Each leg of a walking toy hangs from a joint that lets it swing 5° either way about an upright axis and tilt 9° up and 9° down from mid-stroke about a level pin. Take the upright axis, at the height of the pin, as datum. The 2.0 mm steel pin lies 6.0 mm outboard and is fixed in a fork 8.3 mm wide inside, whose web begins 4.0 mm beyond the pin. Above, the swivel passes through a deck boss from 6.3 to 12.4 mm up, with a bore of 5.3 mm at the top that opens slightly downward. It must not drop out, and is assembled from below. A child may pull the toe sideways with 10 N, 49 mm below the pin; a steering link lower down shares that load. 1,200,000 a year, for dry indoor use.

The upright axis becomes a 5.2 mm stem through the boss, ending 0.2 mm above the deck. A washer-head screw can then clamp on the stem and still leave it free to turn. The screw's pilot hole is 1.7 mm wide and 7 mm deep. A 6.7 mm collar below takes upward load.

The level axis is an eye 8 mm wide and 5 mm across, with a 2.15 mm running bore. It fills the fork with 0.3 mm of side play, which keeps the leg from rocking. A sloping 4.4 mm web joins eye and collar.

Sideways load governs. If the stem took all of it, 10 N × 55 mm over 13.6 mm³ is 40 MPa, close to ABS's yield; the lower link's share is the margin, to be tested.

At 1.2 million a year it is injection moulded, split down the middle, with a slide for the pilot.

The part in build123d (millimetres):

```python
"""Hip knuckle. About its upright axis, at the height of the hip pin."""

import math
from build123d import *

DRAFT = 0.8
PIN_BORE = 2.15
PILOT = 1.7
HIP_OFFSET = 6.0
HIP_Z = 49.0
BLADE = 8.0
EYE = 2.5
STEM, KNUCKLE_Z, KNUCKLE_T = 5.2, 55.3, 4.4
DECK_TOP = 61.4
X = Vector(1, 0, 0)
Y = Vector(0, 1, 0)


def peg(start, end, d, draft=DRAFT):
    """A round boss or core pin, d across at its start; it narrows toward its end, or widens if the draft is negative."""
    way = Vector(end) - Vector(start)
    plane = Plane(start, z_dir=way)
    if not draft:
        return Solid.make_cylinder(d / 2, way.length, plane)
    return Solid.make_cone(d / 2, d / 2 - way.length * math.tan(math.radians(draft)), way.length, plane)


def hole(start, end, d):
    return peg(start, end, d, 0)


def turned(plane, profile):
    """A solid of revolution about the plane's normal, from (radius, height) points; a list among them is a smooth curve."""
    with BuildPart() as body:
        with BuildSketch(Plane.XZ):
            with BuildLine():
                runs = [step if isinstance(step, list) else [step] for step in profile]
                for run, following in zip(runs, runs[1:] + runs[:1]):
                    if len(run) == 3:
                        ThreePointArc(*run)
                    elif len(run) > 3:
                        Spline(*run)
                    if run[-1] != following[0]:
                        Line(run[-1], following[0])
            make_face()
        revolve(axis=Axis.Z)
    return plane * body.part.solid()


RADIAL = Plane(Vector(), x_dir=-Y, z_dir=-X)  # u outward, w up

shoulder, top = KNUCKLE_Z - HIP_Z, DECK_TOP + 0.2 - HIP_Z
half = [(0, BLADE / 2), (EYE - 0.3, BLADE / 2), (EYE - 0.05, BLADE / 2 - 0.3)]
eye = [*[(r, -x) for r, x in half], (EYE, 0), *half[::-1]]
with BuildPart() as knuckle:
    with BuildSketch(RADIAL):
        Polygon((-2.4, shoulder - 1), (-2.4, shoulder - 3), (HIP_OFFSET - 1.3, -2), (HIP_OFFSET + 1, 2.2), (2.4, shoulder - 1), align=None)
    extrude(amount=KNUCKLE_T / 2, both=True)
    add(turned(Plane.YZ.shift_origin((0, -HIP_OFFSET, 0)), eye))
    add(hole((-BLADE, -HIP_OFFSET, 0), (BLADE, -HIP_OFFSET, 0), PIN_BORE), mode=Mode.SUBTRACT)
    add(turned(Plane.XY, [(0, shoulder - 1.4), (STEM / 2 + 0.75, shoulder - 1.2), (STEM / 2 + 0.75, shoulder), (STEM / 2, shoulder),
                          (STEM / 2, top - 0.3), (STEM / 2 - 0.3, top), (PILOT / 2, top), (PILOT / 2, top - 7), (0, top - 7)]))

result = knuckle.part
```
